Dirt enters a robot vacuum's bin through a short upright chimney in its floor. This part lets air and dirt in, and shuts when the fan stops so that nothing falls back out.

- Chimney passage: 10 mm front to back, 66 mm wide.
- Flat rim round it: 1.5 mm wide at the rear and sides, 2.1 mm at the front. The part may be fixed only to the front rim.
- Free height above the rim: over 20 mm.
- The fan gives about 840 Pa at most; opening should cost less than a tenth of that.
- It must open by 60° and fall shut by itself.
- Dust, grit and hair; the bin may be rinsed.
- 50,000 a year.

A sheet that bends along its front edge needs no hinge that grit could jam. EPDM stands rinsing and stays supple. A plain rectangle is cheapest cut from sheet with a steel-rule die.

Thickness decides how easily it opens. Suction is spread over the 10 x 66 mm passage, so it bends the sheet most at the front rim and hardly at all near the free edge. At 0.4 mm and 69 mm wide, with a modulus near 5 MPa (about 70 Shore A), the bending stiffness is 1.84 N mm², and turning the free edge by 60° takes 6 x 1.84 x 1.05 / (66 x 10³) N/mm², about 175 Pa: twice the tenth allowed. The sheet must therefore be ordered as soft EPDM, 40 Shore A. Its modulus is near 1.7 MPa, which brings this down to roughly 60 Pa, within the tenth allowed. Stiffness grows with the cube of thickness, so 0.8 mm would need eight times as much, over half of the fan's pressure.

The flap measures 13.6 x 69 mm. It covers the rim on all sides and does not overhang it much, so hair finds no edge to catch. The corners are rounded to 2 mm.

CAD program (build123d, mm):

```python
"""Bin flap, shut, in the robot's axes: X forward, Z up from the ground. The chimney's rim lies at z = 36."""

import math
from build123d import *

THROAT = (37, 47, 33)
Z_CHIMNEY = 36


def outline(points, radius=0):
    """A face through corners (x, y) or (x, y, corner radius)."""
    if sum(a[0] * b[1] - b[0] * a[1] for a, b in zip(points, points[1:] + points[:1])) < 0:
        points = points[::-1]
    corners = [Vector(*p[:2]) for p in points]
    edges, ends = [], []
    for k, (here, p) in enumerate(zip(corners, points)):
        r = p[2] if len(p) > 2 else radius
        back, on = (corners[k - 1] - here).normalized(), (corners[(k + 1) % len(corners)] - here).normalized()
        half = math.radians(back.get_angle(on)) / 2
        a, b = (here + way * (r / math.tan(half)) for way in (back, on))
        ends.append((a, b, Edge.make_three_point_arc(a, here + (back + on).normalized() * (r / math.sin(half) - r), b) if r else None))
    for (_, b, arc), (a, _, _) in zip(ends, ends[1:] + ends[:1]):
        edges += ([arc] if arc else []) + ([Edge.make_line(b, a)] if (a - b).length > 1e-6 else [])
    return Face(Wire(edges))


def rect(x0, x1, y0, y1, radius=0):
    return outline([(x0, y0), (x1, y0), (x1, y1), (x0, y1)], radius)


def prism(sketch, z0, z1, draft=0):
    """The sketch drawn from z0 to z1, narrowing toward z1 by the draft."""
    face = sketch.faces()[0]
    face = face if face.normal_at().Z > 0 else -face
    way = (0, 0, abs(z1 - z0))
    solid = Solid.extrude_taper(face, way, draft) if draft else Solid.extrude(face, way)
    return Pos(0, 0, z0) * (solid if z1 > z0 else solid.mirror(Plane.XY))


def pad(sketches, z0, z1, draft=0):
    add([prism(s, z0, z1, draft) for s in (sketches if isinstance(sketches, list) else [sketches])])


FLAP_T, FLAP_OUTLINE = 0.4, (THROAT[0] - 1.5, THROAT[1] + 2.1, -THROAT[2] - 1.5, THROAT[2] + 1.5)

with BuildPart() as flap:
    pad(rect(*FLAP_OUTLINE, 2), Z_CHIMNEY, Z_CHIMNEY + FLAP_T)

result = flap.part
```
